An open rack on a gantry is oiled by a felt pinion, 18 mm wide, that turns on a hollow axle with an M8 thread and a 6 mm collar beneath the felt. Design the support that holds this axle square on the back of the carriage plate and feeds it with oil. Measured from that face, the rack's width lies between 46 and 70 mm, and the felt must run wholly on it. Oil comes from a cartridge 22 mm in diameter, through a pipe with an M10 x 1 thread, which runs parallel to the plate and at right angles to the axle. The felt's load is negligible. 150 a year, in dust and oil mist.

Support and oil passage can be one solid piece, so I use a block of 6061-T6, 56 x 32 mm and 41 mm high. With the 6 mm collar, the felt then runs from 47 to 65 mm, fully on the rack, while the block ends 5 mm short of it.

Two 4 mm drillings meet inside: one comes down from the axle's M8 thread, the other in from the M10 x 1 port. Neither leaves a hole to be plugged. The port lies 20 mm above the plate, which leaves 9 mm beside the cartridge.

Two M4 screws, 36 mm apart, stand either side of the axle. Their heads sink 27 mm, so short 20 mm screws do and nothing stands out towards the rack.

The block is milled from plate, cross-drilled and anodised.

The part in CadQuery (millimetres):

```python
"""X oiler block."""

import cadquery as cq

M4_CLEAR = 4.5
M4_COUNTERBORE = 8
M8_PITCH = 1.25
CARTRIDGE_PITCH = 1


def core_d(d, pitch):
    """The stock drill that goes before the tap."""
    return round(d - pitch + 0.01, 1)


def drill_depth(depth, pitch):
    """A blind thread is drilled three pitches deeper."""
    return depth + 3 * pitch


BLOCK_H = 28
FLOOR_Y = 42
OILER_W = 56
OILER_BACK = 13
OILER_FRONT = 19
OILER_SCREWS_X = 36
X_OILER_PORT_Z = 20
OILER_GRIP = 14
OIL_WAY_D = 4
FELT_W = 18
FELT_COLLAR = 6
X_FELT_LIFT = 5
X_OILER_H = FLOOR_Y - X_FELT_LIFT - FELT_W - FELT_COLLAR + BLOCK_H

high = X_OILER_H
port = X_OILER_PORT_Z
top = (0, 0, high)
front = (0, -OILER_FRONT, port)

block = (
    cq.Workplane("XY", origin=(0, -OILER_FRONT, 0))
    .box(OILER_W, OILER_FRONT + OILER_BACK, high, centered=(True, False, False))
    # plate
    .faces(">Z").workplane(origin=top)
    .rarray(OILER_SCREWS_X, 1, 2, 1)
    .cboreHole(M4_CLEAR, M4_COUNTERBORE, high - OILER_GRIP, high)
    # axle
    .faces(">Z").workplane(origin=top)
    .cboreHole(core_d(8, M8_PITCH), 8, 10, drill_depth(10, M8_PITCH))
    # oil way
    .faces(">Z").workplane(origin=top)
    .hole(OIL_WAY_D, high - port + OIL_WAY_D)
    # cartridge
    .faces("<Y").workplane(origin=front)
    .cboreHole(core_d(10, CARTRIDGE_PITCH), 10, 8, drill_depth(8, CARTRIDGE_PITCH))
    # oil way
    .faces("<Y").workplane(origin=front)
    .hole(OIL_WAY_D, OILER_FRONT + OIL_WAY_D)
)

result = block
```
